Refrigerant gives up about 70 W through the right side panel of a refrigerator. Design the tube that spreads this heat over the panel from inside the foam.

Origin: on the floor, under the middle of the cabinet's front face; x right, y back, z up.
- Panel: inner face at x = 296.2, y from 0 to 527, up to z = 1,524. The tube is held against it by foil tape. The liner is at x = 254.8; over the machine bay its underside is at z = 278.4.
- A sleeve of 16 mm diameter crosses the foam at y = 230, z = 1,095.
- The machine bay's roof is at z = 240, with a flange that stands against the panel up to z = 260, and 5.5 mm holes at (235, 442) and (247, 470). Copper fittings of 4.95 mm bore slip 10 mm over the tube's ends, which must point down at z = 175 so that a torch can reach them.
- Isobutane at about 8 bar. No joint may lie in the foam.
- The bender takes tube up to 6 m long.

3,000 a year, one in each cabinet.

With no joint allowed in the foam, the whole circuit is one length of tube. Steel of 4.76 mm diameter and 0.7 mm wall fits the 4.95 mm fittings. At 8 bar its hoop stress is only about 2 MPa. A thin copper coat helps it to braze to the copper fittings.

Four upright passes lie against the panel at y = 80, 210, 340 and 470. At 130 mm apart, no sheet between them is more than 65 mm from a tube. The second pass runs almost 10 mm clear of the sleeve. The passes reach up to z = 1,450.

Both ends turn inward above the bay and drop through its roof to z = 175, which leaves 65 mm of tube in the open for brazing.

All eleven bends have one radius, 16 mm, so one bending tool makes the part. The developed length is 5.63 m, inside the bender's 6 m.

The model, in OpenSCAD:

```openscad
// Right condenser.

$fn = 96;

SIDE = 297;
T = 0.8;
INNER = SIDE - T;
TUBE_WALL = 0.7;
CONDENSER_D = 4.76;
LINE_BEND = 16;
PASS_PITCH = 36;
CONDENSER_ZS = [300, 1450];
SIDE_PASSES = [80, 210, 340, 470];
SKIN_X = INNER - 2.4;
RUN_Z = 265;
TAIL_X = 235;
TAIL_Z = 175;
LINK_X = 247;
LINK_Y = 424;
HOT_Y = LINK_Y + PASS_PITCH / 2;

function at_z(place, z) = [place.x, place.y, z];

// A tube that runs up and down inside the skin; it begins and ends in the bay, where its joints can be reached.
function serpentine(first, passes, last) =
    let (ups_and_downs = [for (i = [0 : len(passes) - 1], k = [0, 1]) at_z(passes[i], CONDENSER_ZS[(i + k) % 2])])
    concat(
        [at_z(first[0], TAIL_Z)],
        [for (place = concat(first, [passes[0]])) at_z(place, RUN_Z)],
        [for (i = [1 : len(ups_and_downs) - 2]) ups_and_downs[i]],
        [at_z(passes[len(passes) - 1], RUN_Z), at_z(last, RUN_Z), at_z(last, TAIL_Z)]
    );

RIGHT_CONDENSER = serpentine([[TAIL_X, HOT_Y], [SKIN_X, HOT_Y]],
                             [for (v = SIDE_PASSES) [SKIN_X, v]],
                             [LINK_X, SIDE_PASSES[len(SIDE_PASSES) - 1]]);

// A vector square to leg i, carried round the bends from the first leg, which rises along z.
function side(dirs, i) =
    i == 0 ? [1, 0, 0]
    : let (u = side(dirs, i - 1)) u - (u * dirs[i]) * (dirs[i] + dirs[i - 1]);

// A cross-section's place: its centre and its two axes.
function station(centre, along, u) = [centre, u, cross(along, u)];

function ring(s, r) = [for (j = [0 : $fn - 1]) s[0] + r * (cos(360 * j / $fn) * s[1] + sin(360 * j / $fn) * s[2])];

// A tube along points, with a round bend at each of its square corners.
module bent_tube(points, radius, d, wall) {
    last = len(points) - 1;
    steps = $fn / 4;
    dirs = [for (i = [0 : last - 1]) (points[i + 1] - points[i]) / norm(points[i + 1] - points[i])];

    stations = concat(
        [station(points[0], dirs[0], side(dirs, 0))],
        [for (i = [1 : last - 1])
            let (a = dirs[i - 1], b = dirs[i], u = side(dirs, i - 1))
            for (k = [0 : steps])
                let (t = 90 * k / steps)
                station(points[i] + radius * ((sin(t) - 1) * a + (1 - cos(t)) * b),
                        cos(t) * a + sin(t) * b,
                        u + (u * b) * ((cos(t) - 1) * b - sin(t) * a))],
        [station(points[last], dirs[last - 1], side(dirs, last - 1))]
    );

    // The skin goes out along the outside and comes back through the bore.
    n = len(stations);
    rings = concat(
        [for (s = stations) ring(s, d / 2)],
        [for (i = [n - 1 : -1 : 0]) ring(stations[i], d / 2 - wall)]
    );

    polyhedron(
        points = [for (r = rings) for (p = r) p],
        faces = [for (i = [0 : 2 * n - 1], j = [0 : $fn - 1])
            let (i2 = (i + 1) % (2 * n), j2 = (j + 1) % $fn)
            [i * $fn + j, i2 * $fn + j, i2 * $fn + j2, i * $fn + j2]],
        convexity = 10
    );
}

bent_tube(RIGHT_CONDENSER, LINE_BEND, CONDENSER_D, TUBE_WALL);
```
